The hub joins a steel axle to a toy car's wheel, which the child stacks up from loose discs. Take z in mm outward from the discs' inner face.

The axle is 2 across, 2.08 over its knurl from z −4.5 to 0, and ends at z 1.7. The chassis wall stands at z −6.8, and the hub should run 0.2 clear of it. The discs fill z 0 to 3 and have a cross-shaped hole: 8.5 span, 1.5 arms, 4.1 core. A soft washer, 1.45 thick in the middle, then goes on by hand and must stay; its hole is a cross of 7.3 span, 1.0 arms and 3.6 core.

One wheel carries up to 24 N and 3.7 mN m. Nothing may stand beyond z 5.7. Assembly has no measuring jigs. Yearly need: 80,000.

With no jig, the hub has to set its own place. Its bore is blind, and the floor at z 1.7 stops on the axle's end, which leaves the sleeve 0.2 from the wall.

I mould it in acetal, which takes the lasting strain of a press fit and slides well on the chassis. The bore is 1.96 against knurl crests of 2.08. The sleeve is 4 across at the wall and grows to 6 at the collar, where the bore grips.

A collar 10 across backs the discs. The core, 3.8 across, centres them, and arms 1.2 wide turn them. The arms' ends carry barbs that reach 0.35 beyond their necks from z 4.45, flush with the washer's middle. They slope off outward so the washer slides over. Such undercuts would call for slides, so the room below each barb runs straight through the collar and a plain two-plate mould forms it.

The part in FreeCAD (millimetres):

```python
"""Hub. z = 0 is the collar's face under the discs."""

import math
import FreeCAD as App
import Part
from FreeCAD import Vector

CARD = 0.5
DISCS = 6
WHEEL_X = 25.3  # inner face of each stack of discs
AXLE_D = 2
AXLE_L = 54
KNURL_L = 4.5
KNURL_GRIP = 0.04  # the bore is this much under the axle's plain steel: 2% of lasting strain in acetal
END_FLOAT = 0.4
SLEEVE_D = 4
SLEEVE_ROOT_D = 6  # behind the wheel
COLLAR_D, COLLAR_T = 10, 1.2  # behind the discs
CROSS_SPAN, CROSS_ARM, CROSS_CORE, CROSS_PROUD = 8.2, 1.2, 3.8, 0.9
CROSS_TAPER = 0.07
CROSS_BARB = 0.35
WASHER_T = 1.7
WASHER_DISH = 0.25
STACK = DISCS * CARD
BARB_Z = STACK + WASHER_T - WASHER_DISH  # from the collar to the face that the barbs hold
HALF_W = 19
CHASSIS_HALF = HALF_W - CARD
FIT = 0.1  # extra room on each side of an arm, in the windows under the barbs
ORIGIN, Z = Vector(0, 0, 0), Vector(0, 0, 1)


def polygon(points):
    return Part.Face(Part.makePolygon(points + points[:1]))


def profile(points, y=0):
    """Face through (x, z) points, square to the Y axis."""
    return polygon([Vector(x, y, z) for x, z in points])


def cross():
    """A hub's cross, wider by CROSS_TAPER at the collar than at the washer."""
    draft = CROSS_TAPER / 2
    radius, half = CROSS_CORE / 2 + draft, CROSS_ARM / 2 + draft
    corner = math.sqrt(radius**2 - half**2)  # where the arms leave the core
    angle = math.degrees(math.asin(half / radius))

    arm = polygon([
        Vector(corner, -half, 0),
        Vector(corner, half, 0),
        Vector(corner, half - draft, STACK),
        Vector(corner, draft - half, STACK),
    ]).extrude(Vector(CROSS_SPAN / 2 - corner, 0, 0))
    # The draft rounds the inner corners, more and more towards the washer
    root = polygon([ORIGIN, Vector(corner, -half, 0), Vector(corner, half, 0)]).extrude(Vector(0, 0, STACK))
    for y in (-half, half):
        root = root.cut(Part.makeCone(0, draft, STACK, Vector(corner, y, 0)))
    sector = Part.makeCone(radius, CROSS_CORE / 2, STACK, ORIGIN, Z, 90 - 2 * angle)
    sector.rotate(ORIGIN, Z, angle)

    parts = [s.rotated(ORIGIN, Z, 90 * k) for k in range(4) for s in (arm, root, sector)]
    return parts[0].multiFuse(parts[1:]).removeSplitter()


HUB_SLEEVE_L = WHEEL_X - CHASSIS_HALF - END_FLOAT / 2


def barb_windows():
    # The room under the four barbs, open through the collar so that the mould needs no slide
    neck = CROSS_SPAN / 2 - CROSS_BARB
    half = CROSS_ARM / 2 + FIT
    window = profile(
        [(neck - 0.06, -COLLAR_T), (COLLAR_D, -COLLAR_T), (COLLAR_D, BARB_Z), (neck, BARB_Z)], -half
    ).extrude(Vector(0, 2 * half, 0))
    return [window.rotated(ORIGIN, Z, 90 * k) for k in range(4)]


seat, top, arm = STACK + WASHER_T, STACK + WASHER_T + CROSS_PROUD, CROSS_SPAN / 2

# The washer's seat: rounded arms whose barbed ends slope off, round a domed core
arms = profile(
    [(-arm, STACK), (arm, STACK), (arm, seat), (arm - 0.5, top - 0.1), (0.5 - arm, top - 0.1), (-arm, seat)],
    -CROSS_ARM / 2,
).extrude(Vector(0, CROSS_ARM, 0))
long_edges = [e for e in arms.Edges if e.CenterOfMass.z > top - 0.11 and e.Length > 2 * CROSS_ARM]
arms = arms.makeFillet(0.5, long_edges)

core = profile(
    [(0, STACK), (CROSS_CORE / 2, STACK), (CROSS_CORE / 2, seat), (CROSS_CORE / 2 - 0.6, top), (0, top)]
).revolve(ORIGIN, Z, 360)
rim = [e for e in core.Edges if isinstance(e.Curve, Part.Circle) and e.CenterOfMass.z > top - 0.01]
core = core.makeFillet(0.6, rim)
washer_seat = arms.multiFuse([arms.rotated(ORIGIN, Z, 90), core]).removeSplitter()

# The drafted cross that keys the discs, their collar, and the sleeve that runs against the chassis
collar = Part.makeCylinder(COLLAR_D / 2, COLLAR_T, Vector(0, 0, -COLLAR_T))
sleeve = Part.makeCone(SLEEVE_D / 2, SLEEVE_ROOT_D / 2, HUB_SLEEVE_L - COLLAR_T, Vector(0, 0, -HUB_SLEEVE_L))
hub = cross().multiFuse([washer_seat, collar, sleeve]).removeSplitter()
hub = hub.cut(barb_windows())

# Bore: a lead-in, a taper that guides the axle, and the knurl's seat; its floor stops on the axle's end, which sets the end float
end, grip, mouth = AXLE_L / 2 - WHEEL_X, (AXLE_D - KNURL_GRIP) / 2, -HUB_SLEEVE_L
bore = profile(
    [(0, end), (0, mouth), (grip + 0.35, mouth), (grip + 0.04, mouth + 0.5), (grip, -KNURL_L), (grip, end)]
).revolve(ORIGIN, Z, 360)

result = hub.cut(bore).removeSplitter()
Part.show(result)
```
